A jaw carries the user's finger on an air gripper and is moved radially by a wedge. Datum: the gripper's axis at the guide's front face, jaw closed. Sizes in mm.
- Guide: slot 8 wide; below it 14 wide from 4 to 10 deep, from a central bore of 20 diameter out to radius 31.
- Tube: 7.5 diameter, on the axis.
- Cam: a T-rib on a slope through the datum, running outward and back at 40° to the axis. Square to the slope, the rib lies from 2.075 to 5.925 and is 7.4 wide, on a web 3.6 wide. Travel 4.45 outward.
- End plate's notch starts at radius 10.7.
- Finger: two M4 screws, 11 apart about radius 21, 8 of thread, and a 2 mm cross key between them, on a face 9 ahead.
- A dust cover's 1 mm lip hooks on 5 ahead.
- Load 92 N radially, 30 ahead.
- Room: radius 40 when open.
- Narrow undercuts cannot be ground; 3,000 a year.

The sloping slot and the slides both wear, so this is C45, milled and induction hardened, then blackened. Since the T-slot cannot be ground, it is cut to size before hardening: 4 mm high for a 3.85 mm rib, which leaves room for a little distortion. Only the open slides are ground, to a neck of 7.94 mm and a foot 5.94 mm high.

The foot reaches in to radius 5, well past the raised block, to give a long base against the tilt from the finger. The block is 20 mm long. The cover's groove is 0.6 mm deep and makes the block's weakest section, yet 92 N at 25 mm bends it to only about 8 MPa. The foot is weaker, where the T-slot leaves two walls 2.5 mm thick and 5.94 mm high. With the jaw open, 92 N at 37 mm on a base of 21.5 mm puts about 160 N on the foot's inner end; 6 mm from there it bends the walls to about 32 MPa, still little for C45.

Corners at the foot's inner end are bevelled by 1 mm, its top edge by 0.5, and the slot's mouth is countersunk, so jaw and cam find each other in assembly. Closed, the outer end follows the guide's rim up to the cover's groove.

The model, in build123d:

```python
"""Jaw. Origin: the middle of the raised block, level with the guide's face; x points outward."""

import math
from build123d import *

RUN = 0.06  # play of a sliding fit, taken off the shaft
LEAD = 0.5  # lead-in chamfer
BREAK = 0.3  # small lead-in chamfer
EDGE = 0.2  # broken edge
PITCH = {2: 0.4, 2.5: 0.45, 3: 0.5, 4: 0.7, 5: 0.8, 10: 1}  # M10 is the fine thread
TAP_RUNOUT = 3  # pitches of core hole under a blind thread
GUIDE_D = 62
SLOT_W = 8
TEE_TOP = 4
TEE_FLOOR = 10
JAW_R, JAW_L, JAW_H = 21, 20, 9  # middle of the closed jaw from the axis; length; height over the guide
FOOT_W = 13
BLOCK_END = 30.7  # ahead of the dust cover's groove the outer end is flat
NOSE_R, NOSE_LEAD = 5, 1  # inner end of the foot, and the lead-in at its corners
FINGER_PITCH, FINGER_THREAD, FINGER_DEPTH, FINGER_SINK = 11, 4, 8, 5
KEY_W, KEY_DEPTH = 2, 2  # 2 H9 cross groove that locates a finger
BOOT_Z, BOOT_W, BOOT_DEPTH = 5, 1, 0.6  # groove for the optional dust cover
WEDGE_ANGLE = 50  # to the front face
LIP_T = 2
HOOK_T = 4
WEB_SLOT = 4.4
HOOK_SLOT = 8
HEAD_D = 32
JAW_W = SLOT_W - RUN
BLOCK_R = JAW_R - JAW_L / 2
FOOT_TOP, FOOT_BOTTOM = TEE_TOP + RUN / 2, TEE_FLOOR - RUN / 2
UP = (Align.CENTER, Align.CENTER, Align.MIN)
DOWN = (Align.CENTER, Align.CENTER, Align.MAX)


def polar(r, angle):
    return r * math.cos(math.radians(angle)), r * math.sin(math.radians(angle))


def core_depth(d, depth):
    """How deep the core hole of a blind thread goes at its full diameter."""
    return depth + TAP_RUNOUT * PITCH[d]


def point(d):
    """Length of a 140 degree drill point."""
    return d / 2 * math.tan(math.radians(20))


def drilled(d, depth):
    """A blind hole, down from the current places, with the drill's point."""
    Cylinder(d / 2, depth, align=DOWN, mode=Mode.SUBTRACT)
    with Locations((0, 0, -depth)):
        Cone(0, d / 2, point(d), align=DOWN, mode=Mode.SUBTRACT)


def countersunk(d):
    """A 90 degree countersink, d across, at the current places."""
    Cone(0, d / 2, d / 2, align=DOWN, mode=Mode.SUBTRACT)


def tapped(d, depth):
    """A blind thread, down from the current places, on its core hole."""
    Cylinder(d / 2, depth, align=DOWN, mode=Mode.SUBTRACT)
    drilled(d - PITCH[d], core_depth(d, depth))
    countersunk(d + 2 * EDGE)


def wedge_plane(x, z):
    """The wedge's slope through (x, 0, z): its own x runs outward and back, its z outward and forward."""
    c, s = polar(1, WEDGE_ANGLE)
    return Plane(origin=(x, 0, z), x_dir=(c, 0, -s), z_dir=(s, 0, c))


def jaw_outline(inner, width, lead=0, outer=GUIDE_D):
    """A jaw seen from the front, between two radii, with a lead-in at its inner corners; closed, its end is flush with the guide."""
    with BuildSketch() as outline:
        with Locations((inner - JAW_R, 0)):
            Rectangle(outer - inner, width, align=(Align.MIN, Align.CENTER))
        if lead:
            chamfer(outline.vertices().group_by(Axis.X)[0], lead)
        with Locations((-JAW_R, 0)):
            Circle(GUIDE_D / 2, mode=Mode.INTERSECT)
    return outline.sketch


def boot_outline():
    """The root of the dust cover's groove."""
    return jaw_outline(BLOCK_R + BOOT_DEPTH, JAW_W - 2 * BOOT_DEPTH, outer=BLOCK_END - BOOT_DEPTH)


with BuildPart() as jaw:
    extrude(Pos(0, 0, -FOOT_BOTTOM) * jaw_outline(NOSE_R, FOOT_W, NOSE_LEAD), amount=FOOT_BOTTOM - FOOT_TOP)
    chamfer(jaw.edges().group_by(Axis.Z)[-1].sort_by(Axis.X)[0], LEAD)  # leads the foot in under the guide's lips
    with Locations((NOSE_R + LEAD - JAW_R, 0, -FOOT_TOP)):  # leads the cam's web in between the jaw's lips
        countersunk(WEB_SLOT + 2 * LEAD)
    extrude(Pos(0, 0, -FOOT_TOP) * jaw_outline(BLOCK_R, JAW_W, BREAK), amount=FOOT_TOP + BOOT_Z)
    extrude(Pos(0, 0, BOOT_Z) * boot_outline(), amount=BOOT_W)
    extrude(Pos(0, 0, BOOT_Z + BOOT_W) * jaw_outline(BLOCK_R, JAW_W, BREAK, BLOCK_END), amount=JAW_H - BOOT_Z - BOOT_W)
    chamfer(jaw.edges().group_by(Axis.Z)[-1], EDGE)
    with Locations((0, 0, JAW_H)):
        Box(KEY_W, FOOT_W, KEY_DEPTH, align=DOWN, mode=Mode.SUBTRACT)
        with GridLocations(FINGER_PITCH, 0, 2, 1):
            tapped(FINGER_THREAD, FINGER_DEPTH)
            countersunk(FINGER_SINK)
    with Locations(wedge_plane(-JAW_R, 0)):  # sloping end with its T-slot
        Box(2 * HEAD_D, 2 * FOOT_W, TEE_FLOOR, align=DOWN, mode=Mode.SUBTRACT)
        Box(2 * HEAD_D, WEB_SLOT, LIP_T, align=UP, mode=Mode.SUBTRACT)
        with Locations((0, 0, LIP_T)):
            Box(2 * HEAD_D, HOOK_SLOT, HOOK_T, align=UP, mode=Mode.SUBTRACT)

result = jaw.part
```
